A hand adjustment shifts a filler-wire guide 3 mm each way. This is the sliding piece. Datum: the adjusting screw's axis where it leaves a ledge; z is the travel, up from the ledge.

- M3 adjusting screw, threaded in the ledge, with its head on top of the shoe.
- Spring round the screw: 5 mm across, 17 mm long in mid-travel, 20 N, standing on the ledge.
- Guide pins: two, 3 mm, at (6, 1.0) and (6, -4.2), standing 15 mm high.
- Stop pin at (-12, -2.7), 1 mm high.
- A wall at y = 4.3 runs beside it.
- The wire's clamp bolts down on top, 23 mm up in mid-travel, by an M4 screw at (-10.95, -0.2). Its body hangs below y = -4.0 for x = -16 to -4.
- A sloping tube comes up to y = -8.5 at x = 11.
- Heat and dust; no oil.
- 100 a year.

It slides dry on steel pins near an arc, so I mill it from brass, which doesn't seize on steel.

The shoe is 19 mm high, from 4 to 23 mm above the ledge in mid-travel. Going down 3 mm it lands on the stop pin, before it can reach the ledge. The pin holes are 3.03 mm and 15 deep, so even at the top of the travel 8 mm of pin is engaged. The flank runs 0.05 mm from the wall.

The spring sits in a 5.5 mm bore from below, and the screw passes on through a 3.4 mm hole. Spring and screw share one axis, so they don't tilt the shoe, and the spring takes up the screw's play.

Under the wire clamp the block is only 8 mm deep in y. It steps down to 12 round the pins, which keeps clear of the clamp and the tube. The top has the M4 thread and two shallow slots.

The model, in build123d:

```python
"""Adjuster shoe. The axes run as in the brief, but the brief's datum lies at (52, -15.3, -15) here."""

from math import cos, radians, sin
from build123d import *

ZP = (0, 0, 1)
ZN = (0, 0, -1)


def level(points, z):
    return [(*p[:2], z) for p in points]


PITCH = {2.5: 0.45, 3: 0.5, 4: 0.7, 5: 0.8, 6: 1, 8: 1.25, 10: 1.5, 12: 1.75}
CLEAR = {2.5: 2.9, 3: 3.4, 4: 4.5, 5: 5.5, 6: 6.6}
LEAD = 0.4  # lead-in of seats and shafts
SNUG = 0.03  # clearance of a close running fit
LEDGE_Z = -15
SHOE_OUTLINE, SHOE_Z, SHOE_SCREW = [(37, -19), (51, -19, 3), (53, -23), (63, -23, 1), (63, -11.05, 1), (37, -11.05)], (-11, 8), (52, -15.3)
SHOE_TOP = SHOE_Z[1]
SHOE_PINS = [(58, -14.3), (58, -19.5)]
SHOE_SPRING, SHOE_SPRING_L = dict(wire=0.8, outer=5, active_coils=12, free_length=22), 17  # 20 N
POOL_Y, WIRE_SLOPE, HOLDER_ALONG = -39, 10, 44.5  # the wire's y at x = 0, its slope in degrees, and how far along it the clamp sits
HOLDER_AT = (HOLDER_ALONG * cos(radians(WIRE_SLOPE)), POOL_Y + HOLDER_ALONG * sin(radians(WIRE_SLOPE)), 0)
HOLDER = Location(HOLDER_AT, (0, 0, WIRE_SLOPE))
HOLDER_SCREW = (0, 16)


def toward(point, way):
    """Where a screw's head bears when it goes in along way."""
    return Plane(point, z_dir=-Vector(way)).location


def holes(points, way, d, depth):
    with Locations(*(toward(p, way) for p in points)):
        Cylinder(d / 2, depth, align=(Align.CENTER, Align.CENTER, Align.MAX), mode=Mode.SUBTRACT)


def chamfered(points, way, d, mouth):
    with Locations(*(toward(p, way) for p in points)):
        Cone(d / 2, mouth / 2, (mouth - d) / 2, align=(Align.CENTER, Align.CENTER, Align.MAX), mode=Mode.SUBTRACT)


def seats(points, way, d, depth):
    """Reamed or bored holes with a lead-in."""
    holes(points, way, d, depth)
    chamfered(points, way, d, d + 2 * LEAD)


def tapped(points, way, m, depth):
    """Blind threads, with the tap drill's hole beyond them."""
    holes(points, way, m, depth)
    holes(points, way, m - PITCH[m], depth + round(3 * PITCH[m] * 2) / 2)


def outline(corners):
    """A sketch through corners (x, y) or (x, y, radius)."""
    with BuildSketch() as sketch:
        with BuildLine():
            Polyline(*(c[:2] for c in corners), close=True)
        make_face()
        for corner in corners:
            if len(corner) > 2:
                fillet(sketch.vertices().sort_by_distance((*corner[:2], 0))[0], corner[2])
    return sketch.sketch


def box(x, y, r=None):
    """The corners of a rectangle that spans x and y."""
    return [(a, b, r) if r else (a, b) for a, b in ((x[0], y[0]), (x[1], y[0]), (x[1], y[1]), (x[0], y[1]))]


def prism(corners, span, plane=Plane.XY, mode=Mode.ADD):
    """The outline on the plane, extruded over span along its normal."""
    extrude(plane.offset(span[0]) * outline(corners), amount=span[1] - span[0], dir=plane.z_dir, mode=mode)


def pocket(corners, span, plane=Plane.XY):
    prism(corners, span, plane, Mode.SUBTRACT)


SHOE_THREAD = tuple((HOLDER * Pos(*HOLDER_SCREW)).position)[:2]

with BuildPart() as shoe:
    prism(SHOE_OUTLINE, SHOE_Z)
    for y in (-14.5, -19):
        pocket(box((56, 70), (y - 0.9, y + 0.9), 0.85), (SHOE_TOP - 1, SHOE_TOP))
    holes([(*SHOE_SCREW, SHOE_TOP)], ZN, CLEAR[3], SHOE_TOP - LEDGE_Z)
    holes([(*SHOE_SCREW, LEDGE_Z)], ZP, SHOE_SPRING["outer"] + 0.5, SHOE_SPRING_L)
    seats(level(SHOE_PINS, SHOE_Z[0]), ZP, 3 + SNUG, 15)
    tapped([(*SHOE_THREAD, SHOE_TOP)], ZN, 4, 9)

result = shoe.part
```
